The rear side of a conveyor's floor frame is one rail, 1,235 mm long outside, which meets an end rail of its own section at a right angle in each corner. Two conveyor legs of 40 x 40 mm aluminium profile stand on it, with their axes 167 and 935 mm from its left end and 40 mm in from its outer side. Each is held from below by an M8 screw into the leg's core, tight enough to resist bumps, and presses down with about 300 N. Posts under the corners carry the frame, 22 mm from each end. The legs' feet must be 160 mm above the floor, and the posts with their levelling feet need at least 100 mm of that. Plan for 50 frames a year, used indoors.

I choose S235 rectangular tube, 60 x 40 x 3 mm, laid flat. At 60 mm wide it reaches under the whole foot of each leg, whose inner side comes flush with the rail's. The tube's corner is rounded there with a radius of 5 mm, so 35 of the foot's 40 mm bear on the flat. That is enough, as the screw pulls well inside them.

Both ends are mitred at 45°. The end rails then close the tube, and no plugs are needed.

A screw pulled tight across a hollow tube would press its walls in. Each leg's hole is therefore 14.2 mm and goes through both walls, so that a steel sleeve can be welded in to take the clamping force.

The worst bending is at the right-hand leg: 267 N from the post x 278 mm = 74 N m. With the hole taken out, the section modulus is about 5,400 mm³, which gives 14 MPa. The rail is sawn, drilled, welded and coated with its frame.

The model, in build123d:

```python
"""Back rail, drawn about its middle. Its left end, as seen from inside the frame, is at +X."""

from functools import cache
from build123d import *

DECK_Z = 160
TUBE_WALL = 3
TUBE_R = 5
FRAME_X, FRAME_Y, RAIL = (-105, 1130), (1330, 1930), (60, 40)
LEG_SLEEVE = (14, 2.5)
LEG_X = (62, 830)
LEG_Y = (1370, 1890)


def sink(*outline):
    """Cuts a hole of this outline (diameter, depth) down from each current location."""
    points = [(0, 0, -outline[0][1]), *((d / 2, 0, -depth) for d, depth in outline)]
    points += [(0, 0, -outline[-1][1])] if outline[-1][0] else []
    add(Solid.revolve(Face(Wire.make_polygon(points)), 360, Axis.Z), mode=Mode.SUBTRACT)


def hole(d, depth):
    sink((d, 0), (d, depth))


FRAME_MID = (sum(FRAME_X) / 2, sum(FRAME_Y) / 2, DECK_Z - RAIL[1] / 2)


def box_tube(w, h, length, wall=TUBE_WALL):
    """Adds a steel tube along X, about the origin."""
    with BuildSketch(Plane.YZ) as section:
        RectangleRounded(w, h, TUBE_R)
        RectangleRounded(w - 2 * wall, h - 2 * wall, TUBE_R - wall, mode=Mode.SUBTRACT)
    extrude(section.sketch, length / 2, both=True)


def mitred_rail(length):
    """Adds a rail of the rear frame; its outer side faces -Y."""
    box_tube(*RAIL, length)
    for side in (-1, 1):
        split(bisect_by=Plane((side * length / 2, -RAIL[0] / 2, 0), z_dir=(-side, -1, 0)))


def leg_holes(side):
    return [(side * (x - FRAME_MID[0]), LEG_Y[0] - FRAME_Y[0] - RAIL[0] / 2, RAIL[1] / 2) for x in LEG_X]


@cache
def make_back_rail():
    with BuildPart() as part:
        mitred_rail(FRAME_X[1] - FRAME_X[0])
        with Locations(leg_holes(-1)):
            hole(LEG_SLEEVE[0] + 0.2, RAIL[1])
    return part.part


result = make_back_rail()
```
